A sausage stuffer's upright lead screw slides through the crossbar of a steel frame without turning. This part guides it there. The datum is the crossbar's top face.

- Crossbar: 30 mm wide, 6 thick, with a 21 mm hole.
- Screw: 15.8 mm over its crests, greased. A second guide, whose near face is 60.5 mm up, must share its line.
- Key that stops the screw from turning: 5 mm wide, 7 deep and 22 long, from 17 mm below the datum upward, at the rear. Its inner face is 3.2 mm from the axis, and this part holds it against about 8.5 N·m.
- Gear: a ring of 17 mm bore and 22 mm outside rests on this part, 10 mm up, while the piston is raised.
- Piston: its 20 mm hub stops against the lower end, 17 mm below the datum.

20,000 a year are needed.

The ends are set by the gear above and the piston below, which makes the sleeve 27 mm long. It is turned from S355, which welds to the crossbar and is nickel plated with it.

The outside is 20.95 mm, a slip fit in the hole. A 24 mm shoulder seats on the crossbar's top and sets the height without measuring. The shoulder slopes away at 45°, so it lies in the root of the weld.

The bore is 16 mm, 0.2 over the screw's crests. It is reamed after welding, in one pass with the second guide, because welding pulls both out of line.

A slot 5.05 mm wide is milled through the rear wall from the lower end, so the key slides in from below. It ends in a half round 2.5 mm short of the top. The ring left there gives the gear an unbroken face to rest on.

CAD program (FreeCAD, mm):

```python
"""Lower sleeve. Its lower end is at z = 0, the crossbar's top face at z = 17, and the rear toward +y."""

import FreeCAD as App
import Part
from FreeCAD import Vector

SLEEVE_D, SLEEVE_BORE, SLEEVE_L, SLEEVE_IN = 21, 16, 27, 10  # each stands SLEEVE_IN from its bar toward the gear
SHOULDER_D, SHOULDER_LAND = 24, 0.3  # a sloping shoulder in the weld's root seats each sleeve on its bar
KEY_W = 5
KEY_L = 22
EDGE = 0.5
SLIP = 0.05


def turned(*profile):
    """A body of revolution about z, from its (radius, z) corners."""
    points = [Vector(r, 0, z) for r, z in profile]
    face = Part.Face(Part.makePolygon(points + points[:1]))
    return face.revolve(Vector(0, 0, 0), Vector(0, 0, 1), 360)


def make_upper_sleeve():
    """The second guide, which is this sleeve without its slot. From its outer end at z = 0 to the face toward the gear; the bore is reamed once the frame is welded."""
    bore, r, shoulder, seat = SLEEVE_BORE / 2, (SLEEVE_D - SLIP) / 2, SHOULDER_D / 2, SLEEVE_L - SLEEVE_IN
    return turned((bore, 0), (r - EDGE, 0), (r, EDGE), (r, seat), (shoulder, seat), (shoulder, seat + SHOULDER_LAND),
                  (r, seat + SHOULDER_LAND + shoulder - r), (r, SLEEVE_L), (bore, SLEEVE_L))


w = (KEY_W + SLIP) / 2
sides = Part.makePolygon([Vector(w, 0, KEY_L), Vector(w, 0, -KEY_L), Vector(-w, 0, -KEY_L), Vector(-w, 0, KEY_L)])
end = Part.Arc(Vector(-w, 0, KEY_L), Vector(0, 0, KEY_L + w), Vector(w, 0, KEY_L)).toShape()
keyway = Part.Face(Part.Wire(sides.Edges + [end])).extrude(Vector(0, SLEEVE_D, 0))
sleeve = make_upper_sleeve().cut(keyway)

result = sleeve
Part.show(result)
```
